- Sets the launch height of a ball launcher by hand: four positions, 90° apart.
- Datum: the front face of a marked disc 58 mm across. Outward is positive.
- Turns in a sleeve 14 mm outside, from −6.7 to +6 mm. Its bore is 10.05 mm at the inner end and 10.3 mm at the outer.
- Drives a cam behind the disc. The cam's socket, from −6.8 to −13 mm, is 10 mm round with a flat 3.15 mm from the axis; in every position the flat faces a mark. A 2.9 mm tapping screw comes through it from behind and reaches 7.5 mm further.
- The position marks lie 21 to 27 mm from the axis; the one in use must stay readable.
- Turning takes about 0.13 N m; children use it.
- The cam's detent spring pulls the knob inward with about 6 N.
- A ball track passes 45 mm above the axis.
- Quantity: 10,000 a year.

A child's finger should turn this without effort, so it has a lever 35 mm long: 0.13 N m / 0.035 m = 3.7 N at the tip. The lever stays well under the track. Opposite it, a pointer ends 19 mm from the axis, just short of the marks.

I mould it in red ABS as a hollow cap with 2 mm walls, so that the thick grip doesn't sink. The cap covers the sleeve. A 32 mm flange is drawn 0.2 mm off the disc, but the detent spring closes that gap, so the flange slides on the disc. Beyond it the lever's underside steps up by 4.5 mm.

The stem is moulded on. It tapers with the sleeve's bore and keeps about 0.2 mm of play. Its end has a flat 3 mm from the axis to drive the cam, and a cored pilot hole for the screw, so no fastener shows from outside.

Round that hole the stem is about 4 mm thick, twice the roof it hangs from, so the knob's top sinks over it, and a plain flat top would show that. The top therefore has a dish 15 mm across and 0.5 mm deep, with a matt texture, in which the sink doesn't show. The dish is a shallow spherical hollow, so beside the stem the roof is still 1.7 mm thick.

The part in build123d (millimetres):

```python
"""Knob. Z = 0 is the flange's underside, drawn 0.2 mm in front of the marked disc's face.

PLATE_FACE, DIAL_SLEEVE and STEM_END count from the launcher's middle plane, where the disc's face lies at 57.
"""

import functools
import math
from build123d import *

O = (0, 0)


def slope(angle):
    return math.tan(math.radians(angle))


FINE_DRAFT = 0.6  # ribs, bosses and bores
PLAY, LEAD = 0.2, 0.3  # moulded running fits and lead-ins
PLATE_FACE = 57
KNOB_D, KNOB_FLANGE, KNOB_CONE, KNOB_HEIGHT, KNOB_WALL = 32, 4, (27, 19), 16, 2
LEVER_LENGTH, LEVER_WIDTH, LEVER_LIFT = 35, 10, 4.5
POINTER_LENGTH, POINTER_WIDTH, POINTER_HEIGHT = 19, 7, 11
DISH_D, DISH_DEPTH = 15, 0.5  # matt; it hides the sink over the stem
KNOB_FOOT = PLATE_FACE + PLAY
DIAL_STEM_D = 10
DIAL_SLEEVE = (50.3, 63)
STEM_END = 44
STEM_FLAT = 3
PILOT_D = 2.4


def outline(*corners):
    """A polygon; a corner given as (x, y, r) is rounded."""
    with BuildSketch() as shape:
        Polygon(*[c[:2] for c in corners], align=None)
        for c in corners:
            if len(c) > 2:
                fillet(shape.vertices().sort_by_distance((c[0], c[1], 0))[0], c[2])
    return shape.sketch if shape.sketch.face().normal_at().Z > 0 else Sketch([-shape.sketch.face()])


def oblong(x0, y0, x1, y1, r=0):
    (x0, x1), (y0, y1) = sorted((x0, x1)), sorted((y0, y1))
    return outline(*[(x, y, r) if r else (x, y) for x, y in ((x0, y0), (x1, y0), (x1, y1), (x0, y1))])


def drawn(sketch, start, end, draft=FINE_DRAFT):
    """The sketch drawn along Z from start to end, narrowing by the draft."""
    with BuildPart() as prism:
        extrude(sketch, amount=abs(end - start), dir=(0, 0, 1), taper=draft)
    return Pos(0, 0, start) * (prism.part if end > start else prism.part.mirror(Plane.XY))


def taper(at, d, wide, narrow, draft=FINE_DRAFT):
    """A round pin along Z that has the diameter d at its narrow end."""
    plane = Plane((*at, narrow), z_dir=(0, 0, wide - narrow))
    length = abs(wide - narrow)
    return Solid.make_cone(d / 2, d / 2 + length * slope(draft), length, plane) if draft else Solid.make_cylinder(d / 2, length, plane)


def boss(places, d, root, tip, draft=FINE_DRAFT):
    add([taper(at, d, root, tip, draft) for at in places])


def bore(places, d, mouth, floor, lead=0.0, draft=0):
    """Holes along Z, with a lead-in chamfer at the mouth."""
    add([taper(at, d, mouth, floor, draft) for at in places], mode=Mode.SUBTRACT)
    if lead:
        add([taper(at, d, mouth, mouth + math.copysign(lead, floor - mouth), 45) for at in places], mode=Mode.SUBTRACT)


def pilot(places, mouth, floor, d=PILOT_D):
    """Cored holes for tapping screws; d is the size at the mouth."""
    bore(places, d - 2 * abs(floor - mouth) * slope(FINE_DRAFT), mouth, floor, draft=FINE_DRAFT)
    bore(places, d, mouth, mouth + math.copysign(LEAD, floor - mouth), draft=45)


def lathe(*profile, plane=Plane.XZ, axis=Axis.Z):
    """A solid of revolution from the corners (radius, height) of its section."""
    with BuildPart() as body:
        revolve(plane * outline(*profile), axis)
    return body.part


def knob_body(inset):
    """The knob with its flange on Z = 0 and its pointer up."""
    flange_r, foot_r, top_r, top = KNOB_D / 2 - inset, KNOB_CONE[0] / 2 - inset, KNOB_CONE[1] / 2 - inset, KNOB_HEIGHT - inset
    half = LEVER_WIDTH / 2 - inset
    with BuildPart() as knob:
        add(lathe((0, 0), (flange_r, 0), (flange_r - 0.2, KNOB_FLANGE - inset, 1.5), (foot_r, KNOB_FLANGE - inset), (top_r, top, 1), (0, top)))
        lever = drawn(oblong(-half, inset - LEVER_LENGTH, half, 0, 1.8 if inset else 3), 0, top, 3)
        add(lever.fillet(0.8 if inset else 1.8, lever.edges().group_by(Axis.Z)[-1]))
        tip, side, root = POINTER_LENGTH - inset, POINTER_WIDTH / 2 - inset, top_r - 3
        ridge = Plane((0, top_r - 1, top - 0.6), z_dir=(0, top - 0.6 + inset - POINTER_HEIGHT, tip - top_r + 1))
        pointer = drawn(outline((-side, root), (side, root), (side, tip, side - 0.6), (-side, tip, side - 0.6)), 0, top + 5, 1).split(ridge, Keep.BOTTOM)
        if not inset:
            pointer = pointer.fillet(1.5, pointer.faces().sort_by(Axis.Z)[-1].edges().sort_by(Axis.Y)[1:])
        add(pointer.split(Plane.XY.offset(top - 0.3), Keep.BOTTOM))
    return knob.part


def lever_relief():
    """Beyond the flange the lever stands clear of the plate."""
    return drawn(oblong(-LEVER_WIDTH, -3 * LEVER_LENGTH, LEVER_WIDTH, -KNOB_D / 2 - 0.2), 0, LEVER_LIFT, 3)


@functools.cache
def make_knob():
    stem_end, roof = STEM_END - KNOB_FOOT, KNOB_HEIGHT - KNOB_WALL
    with BuildPart() as knob:
        add(knob_body(0))
        add(knob_body(KNOB_WALL), mode=Mode.SUBTRACT)
        add(lever_relief(), mode=Mode.SUBTRACT)
        boss([O], DIAL_STEM_D - 0.3, roof, stem_end)
        add(Pos(STEM_FLAT, -5, stem_end) * Rot(0, FINE_DRAFT, 0) * Pos(0, 0, -1) * Solid.make_box(4, 10, DIAL_SLEEVE[0] - STEM_END + 1.1), mode=Mode.SUBTRACT)
        pilot([O], stem_end, roof - 2.5)
        dish_r = (DISH_D**2 / 4 + DISH_DEPTH**2) / (2 * DISH_DEPTH)
        with Locations((0, 0, KNOB_HEIGHT - DISH_DEPTH + dish_r)):
            Sphere(dish_r, mode=Mode.SUBTRACT)
    return knob.part


result = make_knob()
```
